This arm carries one motor of a 250 g folding quadcopter. Datum: hinge axis, x outward, z up, in mm. Two decks lie at z −0.5 and 13.5. The hinge's two bushes are 5.06 across and 4 long, with 6.5 × 0.5 flanges whose outer faces belong at z 0 and 13.2. A 2 mm steel stop pin, 9 from the hinge at 215°, reaches through both decks. A link pivots on an M2 screw in a knurled heat-set insert, 4 long and made for a 3 mm hole, at (22, 5.5), on a face at z 8, and swings above it from 213° to 318°. The motor's axis is at (57.6, 2.9), its underside at z 4: base 13 wide, four M2 on a 9 circle, bell 17. From below, a ring of 16 and a clip-in foot meet a face at z −3; the foot's barbs catch at z 2. Three 1.2 mm leads run from motor to hinge. Thrust is 2.1 N; a blow at the motor is 40 N sideways. Make 200 a year.

The leads should lie inside, and a closed duct can't be moulded without a core, so I print the arm in PA12 powder. The floor is 5 mm thick but hollow, with 0.85 mm skins and a 3.3 mm high duct for the leads. It is solid round the hinge, the stop pin and the link's boss.

A 1.6 mm wall, 13 mm high, follows the outer edge in a long bow. The other side stays open above the floor, where the link swings.

A 40 N blow is 40 × 57.6 / 9 = 256 N at the stop pin. Two ears share it; on the upper one, 3.5 mm thick, the pin presses with 128 / (2 × 3.5) = 18 MPa. Bending is harder on it: at the edge of the hinge boss, 5.4 mm from the pin, the ear is 6.2 mm wide and sees 128 × 5.4 × 6 / (3.5 × 6.2²) = 31 MPa. Printed PA12 bears about 45, so it holds. Bush seats, pin hole and insert hole are drilled after printing, in one jig.

The motor sits in a cup of 18.2 mm bore, 0.6 mm clear of the bell, with three vents in its floor. A step at z 2 catches the foot.

The part in FreeCAD (millimetres):

```python
"""Arm."""

import math

import FreeCAD as App
import Part
from FreeCAD import Vector


def polar(radius, angle):
    return Vector(radius * math.cos(math.radians(angle)), radius * math.sin(math.radians(angle)), 0)


def level(z):
    return Vector(0, 0, z)


EQUATOR = 38
INSERT_D = 3
PRINT_GAP = 0.3
M2_PRINTED = 2.4
INSERT_HOLE_L = 5
HINGE_R, HINGE_LAG = 54.5, 3
ROTOR_R = 112
HINGE = polar(HINGE_R, -HINGE_LAG)
ROTOR = Vector(ROTOR_R, 0, 0) - HINGE
ARM_H, ARM_FLOOR, ARM_WALL, ARM_SKIN = 13, 5, 1.6, 0.85
ARM_Z = EQUATOR - ARM_H / 2
ARM_BACK = [Vector(-5, 6.5, 0), Vector(37.5, 16, 0), Vector(68.5, 10, 0)]
ARM_POD = [Vector(68.5, -3.3, 0), Vector(58, -7.5, 0), Vector(47, -5, 0)]
ARM_BELLY = [Vector(24.5, 1.2, 0), Vector(8, -2.5, 0), Vector(-2.5, -6.5, 0), Vector(-5, -4.5, 0)]
ARM_HATCH = [(27, 3), (39, 0), (40.5, 7), (28.5, 9)]
ARM_RIB_Z, ARM_RIB_END, ARM_RIB = 10, 24, 1
BELLY_FILLET, HEEL_FILLET = 15, 2
ARM_WEB_AT, ARM_WEB = (-1, 5), (2, 5)  # joins the hinge boss to the outer wall
MOUTH_AT, MOUTH = (-5, 2.2), (6, 5.6)  # where the motor leads leave the heel
HEEL_AT, HEEL = (0, -0.5), (24, 10)  # solid floor round the stop pin
POD_BORE, POD_D, POD_GAP, POD_GAP_Z = 18.2, 21.4, 9, 6.5
SEAT_Z, SEAT_DROP, SEAT_D, SEAT_RELIEF = 4, 3, 16, 4
SEAT_CATCH, SEAT_CATCH_Z = 5, 2  # step on which the foot's barbs catch
TIP_RECESS, TIP_RECESS_Z, TIP_DIMPLE, TIP_DIMPLE_AT = (0.6, 7, 1.8), 2.2, 1.2, (67.2, -2.8)
TIP_EYELET_WAY, TIP_EYELET_Z = -60, 1.6  # a second dimple, in the pod's side
PARK_WAY, PARK_TICK = 53, (0.6, 0.4)  # a blade that stands over this tick points away from the aircraft's body once the arm is folded
LEAD_WAY, LEAD_W = 165, 3  # direction and width of the motor leads' slot
HINGE_BOSS_R, PIN_BOSS_R = 3.6, 3.1
PEG_R = 9
PEG_WAY = 215
PEG_HOLE = 2.05
PEG_BOSS = 4.6
PEG_EAR_T = 3.5  # the pin's upper ear; the floor is its lower one
POD_VENT_R, POD_VENT_W, POD_VENT_SWEEP = 7.7, 2.6, 34  # three ways for the wash through the pod
BUSH_D = 5
BUSH_FLANGE = 6.5
BUSH_T = 0.5
BUSH_SEATS = (BUSH_T, ARM_H - PRINT_GAP)
ARM_PIN = Vector(22, 5.5, 0)
CRANK_TOP = 39.5
MOTOR_BASE_D = 13
MOTOR_PCD = 9


def line(start, end):
    return Part.LineSegment(start, end).toShape()


def arc(start, middle, end):
    return Part.Arc(start, middle, end).toShape()


def rounded(before, corner, after, radius):
    """Start, middle and end of the arc that rounds a corner."""
    u = (before - corner).normalize()
    v = (after - corner).normalize()
    half = u.getAngle(v) / 2
    reach = radius / math.tan(half)
    inward = (u + v).normalize()
    return corner + u * reach, corner + inward * (radius / math.sin(half) - radius), corner + v * reach


def block(at, size, z, height):
    """An upright block, centred on a point of the plan."""
    return Part.makeBox(size[0], size[1], height, Vector(at[0] - size[0] / 2, at[1] - size[1] / 2, z))


def hole(radius, at):
    """A cutter that goes through the whole arm."""
    return Part.makeCylinder(radius, 3 * ARM_H, at - level(ARM_H))


def arm_outline():
    belly = rounded(ARM_POD[-1], ARM_BELLY[0], ARM_BELLY[1], BELLY_FILLET)
    heel_low = rounded(ARM_BELLY[1], ARM_BELLY[2], ARM_BELLY[3], HEEL_FILLET)
    heel_high = rounded(ARM_BELLY[2], ARM_BELLY[3], ARM_BACK[0], HEEL_FILLET)
    return Part.Face(Part.Wire([
        arc(*ARM_BACK),
        line(ARM_BACK[-1], ARM_POD[0]),
        arc(*ARM_POD),
        line(ARM_POD[-1], belly[0]),
        arc(*belly),
        line(belly[-1], ARM_BELLY[1]),
        line(ARM_BELLY[1], heel_low[0]),
        arc(*heel_low),
        line(heel_low[-1], heel_high[0]),
        arc(*heel_high),
        line(heel_high[-1], ARM_BACK[0]),
    ]))


def arm_band(outer, inner, z, height):
    """The strip of the arm's plan that lies between two depths behind its outer wall."""
    back = arc(*ARM_BACK).Curve
    base = back.Center + level(z)
    band = Part.makeCylinder(back.Radius + (-outer if outer else 1), height, base)
    band = band.cut(Part.makeCylinder(back.Radius - inner, height, base))
    return band.common(arm_outline().extrude(level(ARM_H)))


def arc_slot(radius, start, sweep, width):
    end, middle = start + sweep, start + sweep / 2
    inner, outer = radius - width / 2, radius + width / 2
    return Part.Face(Part.Wire([
        arc(polar(outer, start), polar(outer, middle), polar(outer, end)),
        arc(polar(outer, end), polar(radius, end) + polar(width / 2, end + 90), polar(inner, end)),
        arc(polar(inner, end), polar(inner, middle), polar(inner, start)),
        arc(polar(inner, start), polar(radius, start) + polar(width / 2, start - 90), polar(outer, start)),
    ]))


def peg_ear():
    """From the hinge boss to the stop pin."""
    lean = math.degrees(math.acos((HINGE_BOSS_R - PEG_BOSS / 2) / PEG_R))
    peg = polar(PEG_R, PEG_WAY)
    a = polar(HINGE_BOSS_R, PEG_WAY - lean)
    b = peg + polar(PEG_BOSS / 2, PEG_WAY - lean)
    c = peg + polar(PEG_BOSS / 2, PEG_WAY + lean)
    d = polar(HINGE_BOSS_R, PEG_WAY + lean)
    return Part.Face(Part.Wire([
        line(a, b),
        arc(b, peg + polar(PEG_BOSS / 2, PEG_WAY), c),
        line(c, d),
        arc(d, polar(HINGE_BOSS_R, PEG_WAY + 180), a),
    ]))


pin_top, vent = CRANK_TOP - ARM_Z, arc_slot(POD_VENT_R, -POD_VENT_SWEEP / 2, POD_VENT_SWEEP, POD_VENT_W)
ear, pod = peg_ear(), arc(*ARM_POD).Curve
pod_end = Part.makeBox(2 * POD_D, 2 * POD_D, ARM_H, ROTOR - Vector(0, POD_D, 0))

# hollow floor, in which the motor leads run
duct_h = ARM_FLOOR - 2 * ARM_SKIN
duct = arm_outline().makeOffset2D(-ARM_SKIN).translated(level(ARM_SKIN)).extrude(level(duct_h))
duct = duct.fuse(block(MOUTH_AT, MOUTH, ARM_SKIN, duct_h)).removeSplitter()
for tool in (
    Part.makeCylinder(HINGE_BOSS_R + 0.2, ARM_FLOOR),
    ear.extrude(level(ARM_FLOOR)),
    Part.makeBox(HEEL[0], HEEL[1], ARM_FLOOR, Vector(HEEL_AT[0] - HEEL[0] / 2, HEEL_AT[1] - HEEL[1], 0)),
    Part.makeCylinder(PIN_BOSS_R, ARM_FLOOR, ARM_PIN),
    Part.makeCylinder(SEAT_D / 2 - 0.3, ARM_FLOOR, ROTOR),
    pod_end,
):
    duct = duct.cut(tool)
duct = max(duct.Solids, key=lambda s: s.Volume)

# outer wall, pod and hinge boss
pod_wall = Part.makeCylinder(POD_D / 2, ARM_H, ROTOR).fuse(pod_end).removeSplitter()
pod_wall = pod_wall.common(arm_outline().extrude(level(ARM_H)))
rib = arm_band(ARM_WALL / 2, ARM_WALL + ARM_RIB, ARM_RIB_Z, ARM_RIB)
rib = rib.common(block((0, 0), (2 * ARM_RIB_END, 2 * ARM_RIB_END), 0, ARM_H))
arm = arm_outline().extrude(level(ARM_FLOOR))
arm = arm.multiFuse([
    pod_wall,
    arm_band(0, ARM_WALL, 0, ARM_H),
    Part.makeCylinder(HINGE_BOSS_R, ARM_H),
    block(ARM_WEB_AT, ARM_WEB, 0, ARM_H),
    ear.extrude(level(ARM_FLOOR)),
    ear.translated(level(ARM_H - PEG_EAR_T)).extrude(level(PEG_EAR_T)),
    rib,
    Part.makeCylinder(PIN_BOSS_R, pin_top, ARM_PIN),
    Part.makeCylinder(SEAT_D / 2, SEAT_DROP, ROTOR - level(SEAT_DROP)),
]).removeSplitter()

hatch = [Vector(x, y, ARM_FLOOR) for x, y in ARM_HATCH]
cuts = [duct, Part.Face(Part.makePolygon(hatch + hatch[:1])).extrude(level(-ARM_SKIN))]

# Motor pod
cuts += [
    Part.makeCylinder(POD_BORE / 2, ARM_H, ROTOR + level(ARM_FLOOR)),
    Part.makeCylinder(MOTOR_BASE_D / 2 + 0.2, ARM_FLOOR - SEAT_Z, ROTOR + level(SEAT_Z)),
    hole(SEAT_RELIEF / 2, ROTOR),
    Part.makeCylinder(SEAT_CATCH / 2, ARM_FLOOR - SEAT_CATCH_Z, ROTOR + level(SEAT_CATCH_Z)),
]
for i in range(4):
    cuts.append(hole(M2_PRINTED / 2, ROTOR + polar(MOTOR_PCD / 2, LEAD_WAY + 45 + 90 * i)))
cuts.append(Part.makeBox(POD_D, POD_GAP, ARM_H, ROTOR + Vector(0, -POD_GAP / 2, POD_GAP_Z)))
cuts.append(Part.makeBox(*TIP_RECESS, Vector(ARM_BACK[-1].x - TIP_RECESS[0], ROTOR.y - TIP_RECESS[1] / 2, TIP_RECESS_Z - TIP_RECESS[2] / 2)))
cuts.append(Part.makeCylinder(TIP_DIMPLE / 2, TIP_RECESS[0], Vector(*TIP_DIMPLE_AT, ARM_H - TIP_RECESS[0])))
tick = Part.makeBox(POD_D, *PARK_TICK, Vector(0, -PARK_TICK[0] / 2, ARM_H - PARK_TICK[1]))
cuts.append(tick.rotated(Vector(0, 0, 0), Vector(0, 0, 1), PARK_WAY).translated(ROTOR))
eyelet = pod.Center + polar(pod.Radius - TIP_RECESS[0], TIP_EYELET_WAY) + level(TIP_EYELET_Z)
cuts.append(Part.makeCylinder(TIP_DIMPLE / 2, 2 * TIP_RECESS[0], eyelet, polar(1, TIP_EYELET_WAY)))
lead = Part.makeBox(POD_BORE / 2 - MOTOR_BASE_D / 2 + 0.8, LEAD_W, ARM_FLOOR, Vector(MOTOR_BASE_D / 2 - 1, -LEAD_W / 2, ARM_SKIN))
cuts.append(lead.rotated(Vector(0, 0, 0), Vector(0, 0, 1), LEAD_WAY).translated(ROTOR))
for way in (90, 180, 270):
    cuts.append(vent.extrude(level(ARM_FLOOR)).rotated(Vector(0, 0, 0), Vector(0, 0, 1), LEAD_WAY + way).translated(ROTOR))

# Hinge, stop pin and link pin
cuts += [
    hole(BUSH_D / 2, Vector(0, 0, 0)),
    hole(PEG_HOLE / 2, polar(PEG_R, PEG_WAY)),
    Part.makeCylinder(BUSH_FLANGE / 2 + PRINT_GAP, BUSH_SEATS[0]),
    Part.makeCylinder(HINGE_BOSS_R + 0.1, 1, level(BUSH_SEATS[1])),
    Part.makeCylinder(INSERT_D / 2, INSERT_HOLE_L, ARM_PIN + level(pin_top - INSERT_HOLE_L)),
]
for tool in cuts:
    arm = arm.cut(tool)

result = arm.removeSplitter()
Part.show(result)
```
